Two cast zinc housing halves of a cable plug are closed for good at the rear by a pair of these fasteners.

- Through hole: Ø1.6, centred 1.98 mm from the housing's flank.
- Stack between the two seat floors: 11.7 mm.
- Each seat is 0.8 mm deep, 6 mm long and open to the flank; its inner wall is 2.6 mm from the hole's centre.
- Nothing may stand above either outer face.
- Dowels in the housing take all shear; the fastener only clamps.
- The castings are thin beside the hole (0.6 mm), so closing must not burst them.
- Access is from above and below, with the plug fully assembled.
- Never reopened. Indoor air, 0–70 °C.
- Four per cable, 200,000 a year.

A plug that is never opened needs no thread, so a semi-tubular rivet does the job. Cold-heading steel C10C is soft enough to roll over at low force, and nickel plating protects it. At this quantity it is cold headed and set in a press.

The 1.5 mm shank leaves 0.05 mm all round in its hole. The domed head is 2.6 mm across and 0.7 mm high, so it stays 0.1 mm below the housing's face.

At the other end a 1 mm bore makes the tail a thin tube. The press rolls this outward to 2.1 mm across and 0.3 mm high. The bore ends only 0.2 mm inside the grip, so the shank within the hole stays almost wholly solid. Rolling then spreads the tail on the seat and puts little pressure on the 0.6 mm wall.

CAD program (CadQuery, mm):

```python
"""Rivet. As set; with a longer tail of the shank's size, as headed."""

import cadquery as cq

BLOCK_TOP = 11.8
BLOCK_BOTTOM = -1.5
SEAT_DEPTH = 0.8
RIVET_D, HEAD_D, HEAD_HEIGHT, HEAD_RIM, DOME_R = 1.5, 2.6, 0.7, 0.2, 2
TAIL_D, TAIL_HEIGHT, TAIL_BORE, TAIL_DEPTH = 2.1, 0.3, 1, 0.2
GRIP = BLOCK_TOP - BLOCK_BOTTOM - 2 * SEAT_DEPTH
tail = TAIL_D
length = TAIL_HEIGHT

end, floor = -GRIP - length, -GRIP + TAIL_DEPTH
flare = [(RIVET_D / 2, -GRIP), (tail / 2, -GRIP)] if tail > RIVET_D else []
rivet = (
    cq.Workplane("XZ")
    .moveTo(0, HEAD_HEIGHT)
    .radiusArc((HEAD_D / 2, HEAD_RIM), DOME_R)
    .polyline(
        [(HEAD_D / 2, 0), (RIVET_D / 2, 0), *flare, (tail / 2, end),
         (TAIL_BORE / 2, end), (TAIL_BORE / 2, floor), (0, floor)],
        includeCurrent=True,
    )
    .close()
    .revolve(360, (0, 0, 0), (0, 1, 0))
)
if flare:
    rivet = rivet.faces("<Z").edges().fillet(TAIL_HEIGHT / 2)

result = rivet
```
